This piece joins the hose tube of a pool cleaner to the top of its valve chamber, seals the joint against 0.55 bar of suction and carries a 60 N pull from the hose. Taking the chamber's top face as zero, the chamber has a round inner thread of 4 mm pitch below 5 mm depth, 56.2 mm at the roots and 54.4 mm at the crests, under a plain bore of 56.5 mm; the ASA tube has a flange 48.6 mm across and 3 mm thick with its underside at 16 mm height, a 41 mm body above that, and, right above the flange, two opposite bumps of 4 mm radius with their crests 21.5 mm from the axis; two more like them stand in line 170 mm higher. A ring 49 mm across fills the space from 1 to 16 mm under the tube's flange, the tube serves as the handle for screwing, and the yearly need is 50,000.

The tube is ASA, so the nut is too, and solvent cement makes the two one piece. It is injection moulded, with two jaws for thread and groove.

The tube enters from below until its flange meets a 3 mm shoulder at the nut's top. The pull of the hose therefore presses on the shoulder, not on the cement. 60 N round the shoulder's root, 48.8 mm across, is 60 / (π · 48.8 · 3) = 0.13 MPa in shear. Suction pushes the tube the other way, with up to 0.055 · π / 4 · 48.8² = 103 N, and that the cement must bear. On the flange's rim alone it is 103 / (π · 48.6 · 3) = 0.22 MPa, which is little for a solvent-cemented joint. Two keyways in the shoulder take the tube's bumps, so the torque of screwing doesn't rest on cement.

Two turns of shallow round thread match the chamber. Above them lies a groove, 2.7 mm wide, for a bought 53 × 2 mm O-ring. It squeezes the cord by 14 per cent, little enough to turn by hand with grease.

The bore narrows upward by 0.7 degrees a side, as draft. Outside, the nut tapers smoothly from 59.6 to 54.5 mm.

The model, in build123d:

```python
"""Cassette nut. Its shoulder holds the outer tube's flange, which is cemented into it; it is screwed into the top of the chamber by that tube.

Drawn upright with z = 0 at its lower end, 17 mm below the chamber's top face. Stations (S_...) run up the same axis, and have that face at 234.
"""

import math
from collections import namedtuple
from build123d import *

S_CHAMBER_TOP = 234
S_LOCATOR = 235
S_HAND_NUT = 422
CORE_DRAFT = math.tan(math.radians(0.55))
SIDE_DRAFT = math.tan(math.radians(0.7))
STRIP_DRAFT = math.tan(math.radians(0.9))
LEAD = 0.6  # lead-in on bores and spigots
CEMENT = 0.1  # play a side in a solvent-cemented socket
PITCH = 4
THREAD_PLAY = 0.2
AXIAL_PLAY = 0.4
Thread = namedtuple("Thread", "bore depth flank round start turns inner_turns side")  # round: radius on the crests; start: station of the outer thread; side: the flank on which the inner one bears
CHAMBER_THREAD = Thread(56.2, 0.9, 45, 0.8, 219, 2, 1.5, 1)  # a shallow round form: the chamber's inner thread strips off its core, the nut's outer one is moulded in jaws
TUBE_THREAD = Thread(41.4, 0.9, 45, 0.8, 454, 2, 2, -1)  # at the top of the outer tube, for a hand nut; here it only sets how far the tube's bumps reach
DETENTS = 2
DETENT_R = 4
DETENT_GRIP = 0.25
NUT_THREAD_L, SEAL_L = 12, 5
NUT_D, NUT_TOP_D, NUT_H, NUT_WALL, NUT_EDGE, NUT_LAND = 59.6, 54.5, 22, 3, 2.5, 1.2
ORING_CORD = 2
ORING_SQUEEZE, ORING_GROOVE_W, ORING_LAND = 0.14, 2.7, 1.2
NUT_BORE = 49.2
TUBE_FOOT_D = 41
S_NUT = S_CHAMBER_TOP - NUT_THREAD_L - SEAL_L
S_ORING = S_CHAMBER_TOP - ORING_LAND - ORING_GROOVE_W / 2


def seal_bore_r(s):
    """Of the chamber's top, over its thread and the O-ring."""
    return CHAMBER_THREAD.bore / 2 + CORE_DRAFT * (s - S_NUT + 2)


def nut_bore_r(s):
    """Of the cassette nut's socket, in which the outer tube and the locator, the ring under its flange, are cemented."""
    return NUT_BORE / 2 - SIDE_DRAFT * (s - S_LOCATOR)


def hand_nut_bore_r(s):
    return TUBE_THREAD.bore / 2 - STRIP_DRAFT * (s - TUBE_THREAD.start - PITCH)


def root_r(thread):
    """The radius that an outer thread stands on."""
    return thread.bore / 2 - THREAD_PLAY - thread.depth


def crest_width(thread):
    return (PITCH - AXIAL_PLAY) / 2 - (thread.depth - THREAD_PLAY) * math.tan(math.radians(thread.flank))


def ridge(thread, way, z, turns):
    """A right-hand ridge that starts on X at height z: the outer thread (way -1) or the inner one (1)."""
    crest = thread.bore / 2 - (thread.depth if way > 0 else THREAD_PLAY)
    depth, top = thread.depth + 0.45, crest_width(thread) / 2
    base = top + depth * math.tan(math.radians(thread.flank))
    step = min(turns, 0.5)
    with BuildPart() as arc:
        with BuildLine():
            Helix(PITCH, PITCH * step, crest)
        with BuildSketch(Plane.XZ):
            Polygon((crest, -top), (crest + way * depth, -base), (crest + way * depth, base), (crest, top), align=None)
            if thread.round:
                fillet(vertices().group_by(Axis.X)[0 if way > 0 else -1], thread.round)
        sweep(is_frenet=True)
    return [Location((0, 0, z + PITCH * step * k), (0, 0, 360 * step * k)) * arc.part for k in range(round(turns / step))]


def outer_thread(thread, origin):
    return ridge(thread, -1, thread.start - origin, thread.turns)


def detent_r():
    """Over the crests of the outer tube's bumps."""
    return hand_nut_bore_r(S_HAND_NUT) + DETENT_GRIP


root, land, sleeve = root_r(CHAMBER_THREAD), CHAMBER_THREAD.bore / 2 - THREAD_PLAY, S_CHAMBER_TOP - S_NUT
top, groove_r = sleeve + NUT_H, seal_bore_r(S_ORING) - ORING_CORD * (1 - ORING_SQUEEZE)
groove, hole = sleeve - ORING_LAND - ORING_GROOVE_W, TUBE_FOOT_D / 2 + CEMENT
with BuildPart() as part:
    with BuildSketch(Plane.XZ):
        Polygon((nut_bore_r(S_NUT) + LEAD, 0), (root - LEAD / 2, 0), (root, LEAD / 2), (root, NUT_THREAD_L), (land, NUT_THREAD_L), (land, groove), (groove_r, groove), (groove_r, groove + ORING_GROOVE_W),
                (land, groove + ORING_GROOVE_W), (land, sleeve), (NUT_D / 2, sleeve), (NUT_D / 2 - SIDE_DRAFT * NUT_LAND, sleeve + NUT_LAND), (NUT_TOP_D / 2, top), (hole, top), (hole, top - NUT_WALL + LEAD / 2), (hole + LEAD / 2, top - NUT_WALL),
                (nut_bore_r(S_NUT + top - NUT_WALL), top - NUT_WALL), (nut_bore_r(S_NUT + LEAD), LEAD), align=None)
        fillet(vertices().group_by(Axis.Y)[-1].sort_by(Axis.X)[-1], NUT_EDGE)
    revolve(axis=Axis.Z)
    add(outer_thread(CHAMBER_THREAD, S_NUT))
    # Keyways, through which the tube's bumps pass too
    with BuildSketch(Plane.XY.offset(top)), PolarLocations(detent_r() - DETENT_R, DETENTS, start_angle=90):
        Circle(DETENT_R + THREAD_PLAY)
    extrude(amount=-NUT_WALL, mode=Mode.SUBTRACT)

result = part.part
```
